Your part holds the flight camera upright in the nose of a racing quadcopter.

It stands across the craft between two horizontal boards with a 40 mm gap. Each board has two round-ended slots, 7.8 x 1.8 mm, centred 7 mm left and right of the middle. The lower board is 1.6 mm thick, the upper 1.5 mm, and neither may have anything standing proud.

Datum for the rest is the lens axis, in the middle of the gap. The camera is fixed from behind, at four M2 threads on a 28 mm square. Its lens head is 16.5 mm across and has to pass forward through the plate during assembly.

Propeller tips sweep past 22.5 mm to either side; keep at least 4 mm away from them. The camera weighs 12 g and pulls with 0.5 N at full thrust. It flies in dry weather only. 3,000 are needed each year.

The width is set by the propellers: 22.5 mm less 4 mm leaves 18.5 mm a side. I make the plate 35 mm wide, which keeps the tips 5 mm away and still leaves 2.4 mm of sheet outside the camera's screw holes.

It is routed from 1.5 mm phenolic laminate, stiff enough for a 12 g camera and a loose fit in the 1.8 mm slots.

The body is 40 mm high, with two 6 mm tabs above and two below. Each tab is 1.5 mm high, so it ends flush with or inside its board. The closed gap traps the plate, and it needs no fasteners of its own. Round reliefs of 0.9 mm radius beside the tabs clear the corners that a router would leave, so the shoulders seat squarely and the lens stays level.

A 17.5 mm central hole passes the lens head with 0.5 mm all round. Four 2.2 mm holes on the 28 mm square take the M2 screws.

The part in CadQuery (millimetres):

```python
"""Camera plate, drawn lying flat: the lens axis is the z axis, and y points down in the craft."""

import cadquery as cq

PLATE_T = 1.5
BAY_H = 40
M2_HOLE = 2.2
CORNER_R = 1                        # rounds the plate's four outside corners
HOLDER_W = 35
HOLDER_TAB_Y = 7
HOLDER_TAB = 6
HOLDER_HOLE = 17.5
RELIEF_R = 0.9
CAMERA_PITCH = 28


def upright_blank(width, tab_at, tab):
    """A plate as high as the bay, with two tabs above and two below, relieved so that its shoulders seat."""
    blank = cq.Workplane("XY").moveTo(-width / 2, -BAY_H / 2)
    for side in (1, -1):            # along the upper edge, then back along the lower
        shoulder = side * BAY_H / 2
        relief = side * (BAY_H / 2 - RELIEF_R)
        tip = side * (BAY_H / 2 + PLATE_T)
        blank = blank.lineTo(-side * width / 2, shoulder)
        for x in (-side * tab_at, side * tab_at):
            start = x - side * tab / 2
            end = x + side * tab / 2
            blank = (
                blank.lineTo(start - side * 2 * RELIEF_R, shoulder)
                .threePointArc((start - side * RELIEF_R, relief), (start, shoulder))
                .lineTo(start, tip)
                .lineTo(end, tip)
                .lineTo(end, shoulder)
                .threePointArc((end + side * RELIEF_R, relief), (end + side * 2 * RELIEF_R, shoulder))
            )
        blank = blank.lineTo(side * width / 2, shoulder)
    return blank.close()


plate = (
    upright_blank(HOLDER_W, HOLDER_TAB_Y, HOLDER_TAB)
    .extrude(PLATE_T)
    .edges("|Z and (<X or >X)")
    .fillet(CORNER_R)
    .faces(">Z")
    .workplane(origin=(0, 0, 0))
    .hole(HOLDER_HOLE)
    .rarray(CAMERA_PITCH, CAMERA_PITCH, 2, 2)
    .hole(M2_HOLE)
)

result = plate
```
